This plate closes the top of a drone's arm roots and carries its engine and electronics. Six arms leave the centre at 60 degree steps from the x axis. Their clamps end in M5 screws 31 mm to each side of each arm, at radii 104 and 176 on the x arms and 160 and 232 on the others. Upright 2 mm webs, centred 38 mm to each side, have 16 mm tabs centred 20 mm inward and outward of radius 140 or 196. A floor plate lies 84 mm below. Each arm brings up to 320 N m. Engine posts with M8 screws stand at x = 117 and -59, y = ±96, and a tank post at (-117, 144). Rectifier posts with M4 screws stand at x = -14 and 70, y = ±40. Leads pass up and down. The shell leaves 190 mm each way along x and 248 along y.

Deck and floor work as the two flanges of a box. With 87 mm between their middles, 320 N m puts 320 / 0.087 = 3.7 kN into the deck at each arm. Over the 74 mm between the webs, less two 5.5 mm screw holes, 3 mm of 6061 sees about 20 N/mm². A flat, laser-cut plate is enough and needs no bends.

The outline has eight sides, square to the arms where they leave. It reaches 182 mm along x and 238 mm along y, inside the shell. Slots of 16.3 x 2.6 mm take the web tabs with a little play. Clearance holes of 5.5, 9 and 4.5 mm serve the clamps, the M8 posts and the rectifier.

Seven windows with 10 mm corners save weight and let leads through. They lie between the arm roots and posts, so metal stays where the loads enter.

The model, in CadQuery:

```python
"""Deck."""

import math
import cadquery as cq

CLEAR = {3: 3.4, 4: 4.5, 5: 5.5, 6: 6.6, 8: 9}
ARM_ANGLES = (0, 60, 120, 180, 240, 300)
PLATE_T = 3
DECK_PLAN = (182, 254, 238)
PLATE_CORNER = 10
SADDLE_R, SADDLE_SPAN = (140, 196, 196) * 2, 72  # the middle of each pair of saddles
SADDLE_W = 74
SADDLE_BOLT_Y = 31
WEB_T = 2
TAB_X, TAB_L, TAB_PLAY = 20, 16, 0.3
DECK_WINDOWS = [(28, 64, 60, 72), (28, -64, 60, 72), (0, 0, 34, 34), (0, 195, 80, 60), (0, -160, 56, 80), (-135, 72, 56, 40), (-135, -72, 56, 40)]
ENGINE_X = 25
CASE_FRONT = 68
CASE_REAR = -60
DAMPER_Y = 96
DAMPER_OUT = 24
RECTIFIER_X = 28
RECTIFIER_HOLES = [(x, y) for x in (-42, 42) for y in (-40, 40)]
HEADER_AT = (-117, 138)
HEADER_D = 44
STAND_BOLT = 28


def polar(r, angle):
    return r * math.cos(math.radians(angle)), r * math.sin(math.radians(angle))


def eight_sides(plan):
    half_w, diagonal, half_l = plan
    c, s = polar(1, ARM_ANGLES[1])
    quarter = [(half_w, (diagonal - c * half_w) / s), ((diagonal - s * half_l) / c, half_l)]
    half = quarter + [(-x, y) for x, y in quarter[::-1]]
    return half + [(-x, -y) for x, y in half]


def damper_spots():
    return [(ENGINE_X + x, y) for x in (CASE_FRONT + DAMPER_OUT, CASE_REAR - DAMPER_OUT) for y in (-DAMPER_Y, DAMPER_Y)]


STAND_SPOT = (HEADER_AT[0], HEADER_AT[1] - HEADER_D / 2 + STAND_BOLT)


def post_spots():
    return damper_spots() + [STAND_SPOT]


def at_rectifier(spots):
    return [(RECTIFIER_X + x, y) for x, y in spots]


def at_saddles(cutter):
    """This cutter on each arm, about the middle of its saddles."""
    return [cutter.translate((r, 0, 0)).rotate((0, 0, 0), (0, 0, 1), a) for a, r in zip(ARM_ANGLES, SADDLE_R)]


def saddle_bolts():
    return cq.Workplane("XY").rarray(SADDLE_SPAN, 2 * SADDLE_BOLT_Y, 2, 2).circle(CLEAR[5] / 2).extrude(PLATE_T)


def tab_slots():
    return (
        cq.Workplane("XY")
        .rarray(2 * TAB_X, SADDLE_W + WEB_T, 2, 2)
        .rect(TAB_L + TAB_PLAY, WEB_T + 2 * TAB_PLAY)
        .extrude(PLATE_T)
    )


deck = cq.Workplane("XY").polyline(eight_sides(DECK_PLAN)).close().extrude(PLATE_T).edges("|Z").fillet(PLATE_CORNER)

for x, y, length, width in DECK_WINDOWS:
    window = cq.Workplane("XY").center(x, y).rect(length, width).extrude(PLATE_T).edges("|Z").fillet(PLATE_CORNER)
    deck = deck.cut(window)

for cutter in at_saddles(saddle_bolts()) + at_saddles(tab_slots()):
    deck = deck.cut(cutter)

deck = (
    deck.faces(">Z").workplane(origin=(0, 0, 0))
    .pushPoints(post_spots()).hole(CLEAR[8])
    .faces(">Z").workplane(origin=(0, 0, 0))
    .pushPoints(at_rectifier(RECTIFIER_HOLES)).hole(CLEAR[4])
)

result = deck
```
